The closing piece of a vacuum valve turns a quarter turn between two soft seats. Its centre is the datum; the pipe runs along X and the stem comes down Z.

- The seats fit a sphere of 53 mm and touch it between 31.75 and 38.1 mm across, round the pipe's axis. Squeezed in place, they spread and touch it out to about 38.5 mm. Their bore is 31.75 mm, and it sits in a 56 mm cavity.
- The stem ends in a tongue 7.9 mm thick and 23 mm wide, with round ends and its foot at Z 20. The tongue lies across the pipe when open.
- The tongue delivers up to 30 N m. When shut, the piece must be free to shift along the pipe.
- Closing is clockwise from above. The pump end is -X, and gas caught inside must drain that way when shut.
- Corrosive, dusty gas. The seats must not be cut.
- 400 a year.

A sphere that wipes soft seats has to be smooth and stay so in corrosive gas: 316L, turned from bar, then ground and polished.

The port matches the seats at 31.75 mm. Flats at each end, 41 mm apart, take off the thin edge where port and sphere would meet, and a 1 mm radius round each flat keeps it from shaving the seats.

The drive slot is 8.1 mm wide, 0.2 mm more than the tongue, and runs right across the top. When shut it lies along the pipe, so the ball can slide on the tongue. Its floor at Z 19.5 is a compromise: 0.5 mm below the tongue, 3.6 mm above the port and about 0.2 mm outside the spread seats' contact.

A 3 mm hole runs from the port to the side at -Y. Closing clockwise brings it round to the pump end, where it drains port and cavity. Its mouth is countersunk to 3.8 mm.

CAD program (CadQuery, mm):

```python
"""Ball."""

import cadquery as cq

EDGE = 0.3  # broken edges
PORT_D = 31.75
BALL_D, BALL_L, BALL_EDGE_R = 53, 41, 1
SLOT_W, SLOT_FLOOR = 8.1, 19.5  # lies along the pipe when shut, so that the ball floats, and clears the seats' bands
VENT_D, VENT_MOUTH = 3, 3.8  # evacuation hole; when shut it faces the pump end
BALL_R = BALL_D / 2

section = (
    cq.Sketch()
    .circle(BALL_R)
    .push([(0, PORT_D / 2 + BALL_R / 2)])
    .rect(BALL_L, BALL_R, mode="i")
    .reset()
    .vertices(">Y")
    .fillet(BALL_EDGE_R)
    .reset()
    .vertices("<Y")
    .fillet(EDGE)
    .reset()
)
slot = cq.Workplane("XY").workplane(offset=SLOT_FLOOR).rect(SLOT_W, BALL_D).extrude(BALL_R)

ball = (
    cq.Workplane("XY")
    .placeSketch(section)
    .revolve(360, (0, 0, 0), (1, 0, 0))
    .cut(slot)
    .copyWorkplane(cq.Workplane("XZ", origin=(0, -BALL_R, 0)))
    .pushPoints([(0, 0)])
    .cskHole(VENT_D, VENT_MOUTH, 90, depth=BALL_R)
)

result = ball
```
